Each end of a linear module needs a block that stops a runaway carriage. At full speed with the motor off it takes 8.7 kN, and it must survive that. Datum: the end face of the base, its centre line and its underside.

The base offers two flat seats at z 22.5, from y 31 out to shoulders at y 46 on both sides. Each has an M6 thread at y ±38.5, 14.5 in from the end. Between the seats is an open channel, its floor at z 10 or lower.

Two bumpers with M3 screws sit at y ±15, z 53, on a face 20 in from the end. Cover brackets lie against the sides at y ±30, with M3 screws 15.5 in from the end at z 51.5 and 58.5. An end cover closes off the base, so the block can't pass the end face. We need 1600 a year.

The force acts 30.5 mm above the seats and tries to tip the block backward. Its feet run back 19.5 mm from the bumper face, almost to the base's end, so the screws have a lever of 14 mm. Each then carries 8.7 × 30.5 / 14 / 2 = 9.5 kN, which a class 12.9 M6 can bear.

The block is 6061-T6, milled from plate lying on its back, since nearly all of its shape is one outline. The upper part is 16 mm thick. Just above the feet, beside the 32 mm opening, 8.7 kN × 16 mm on 29 × 16 mm gives about 110 MPa. The feet bend and twist harder, which is to be tested.

The feet are 11 mm thick and fit between the base's shoulders with 0.1 mm on each side, which centres the block. In a full collision it may slip about 0.3 mm before the screws bear in their holes, or 0.6 mm if they start against the back of the holes. With the screws in the middle of their holes the feet end 0.5 mm short of the base's end; with the screws at the back, 0.8 mm. Either way they stop 0.2 mm short of it.

The part in OpenSCAD (millimetres):

```openscad
// Stop block. Its origin lies under the face that carries the bumpers, level with the base's underside.

$fn = 96;
eps = 0.01;

M3 = 3;
M3_PITCH = 0.5;
M6_CLEAR = 6.6;
BASE_W = 135;
SEAT_Z = 22.5;
RAIL_W = 15;
RAIL_Y = 38.5;
SHOULDER_Y = RAIL_Y + RAIL_W / 2;
STOP_T = 16;
STOP_W = 60;
STOP_TOP_Z = 63;
STOP_FOOT_Z = 33.5;
STOP_R = 3.5;
STOP_FOOT_L = 19.5;
STOP_SCREW_X = 5.5;
STOP_TONGUE_W = 54;
STOP_TONGUE_Z = 13;
STOP_BORE_D = 32;
STOP_BORE_Z = 33;
STOP_NOTCH_W = 22;
STOP_NOTCH_H = 2;
STOP_FOOT_Y = SHOULDER_Y - 0.1;
BUMPER_Y = 15;
BUMPER_Z = 53;
BUMPER_THREAD = 8.5;
BRACKET_HOLE_X = 4.5;
BRACKET_HOLES_Z = [51.5, 58.5];
M3_THREAD = 7;

function unit(v) = v / norm(v);
function xy(c) = [c[0], c[1]];

// The arc of radius r that rounds corner p, between its neighbours a and b.
function corner_arc(a, p, b, r) =
    let (
        u = unit(a - p),
        w = unit(b - p),
        half = acos(u * w) / 2,
        centre = p + unit(u + w) * r / sin(half),
        start = p + u * r / tan(half) - centre,
        from = atan2(start[1], start[0]),
        turn = (180 - 2 * half) * sign(cross(p - a, b - p)),
        n = ceil($fn * abs(turn) / 360)
    )
    [for (i = [0 : n]) centre + r * [cos(from + turn * i / n), sin(from + turn * i / n)]];

// A face through corners [u, v, radius].
module outline(corners) {
    n = len(corners);
    polygon([
        for (i = [0 : n - 1])
            each corner_arc(xy(corners[(i + n - 1) % n]), xy(corners[i]),
                            xy(corners[(i + 1) % n]), corners[i][2])
    ]);
}

// The corners of a symmetric outline, from those of its right half, bottom to top.
function both_sides(half) =
    concat(half, [for (i = [len(half) - 1 : -1 : 0]) [-half[i][0], half[i][1], half[i][2]]]);

// A blind M3 thread under z = 0, with the run-out of its core drill.
module tap_hole(depth) {
    core_depth = depth + 3 * M3_PITCH;
    bore(M3, depth);
    translate([0, 0, -core_depth])
        cylinder(d = M3 - M3_PITCH, h = core_depth);
}

// A plain hole under z = 0.
module bore(d, depth) {
    translate([0, 0, -depth])
        cylinder(d = d, h = depth + eps);
}

module stop_outline() {
    side = STOP_W / 2;
    tongue = STOP_TONGUE_W / 2;
    notch = STOP_NOTCH_W / 2;
    outline(both_sides([
        [tongue, STOP_TONGUE_Z, 5],
        [tongue, SEAT_Z, STOP_R],
        [STOP_FOOT_Y, SEAT_Z, 0.5],
        [STOP_FOOT_Y, STOP_FOOT_Z, 0.5],
        [side, STOP_FOOT_Z, STOP_R],
        [side, STOP_TOP_Z, 0.5],
        [notch, STOP_TOP_Z, 0.5],
        [notch - STOP_NOTCH_H, STOP_TOP_Z - STOP_NOTCH_H, STOP_R]
    ]));
}

module stop() {
    difference() {
        rotate([90, 0, 90])
            linear_extrude(STOP_FOOT_L)
                stop_outline();

        translate([STOP_T, -BASE_W / 2, STOP_FOOT_Z + STOP_R])
            cube([STOP_FOOT_L, BASE_W, STOP_TOP_Z]);

        translate([0, 0, STOP_BORE_Z])
            rotate([0, -90, 0])
                bore(STOP_BORE_D, STOP_FOOT_L + eps);

        for (side = [-1, 1]) {
            translate([0, side * BUMPER_Y, BUMPER_Z])
                rotate([0, -90, 0])
                    tap_hole(BUMPER_THREAD);

            translate([STOP_SCREW_X, side * RAIL_Y, STOP_FOOT_Z])
                bore(M6_CLEAR, STOP_FOOT_Z - SEAT_Z + eps);

            for (z = BRACKET_HOLES_Z)
                translate([BRACKET_HOLE_X, side * STOP_W / 2, z])
                    rotate([-side * 90, 0, 0])
                        tap_hole(M3_THREAD + 0.5);
        }
    }
}

stop();
```
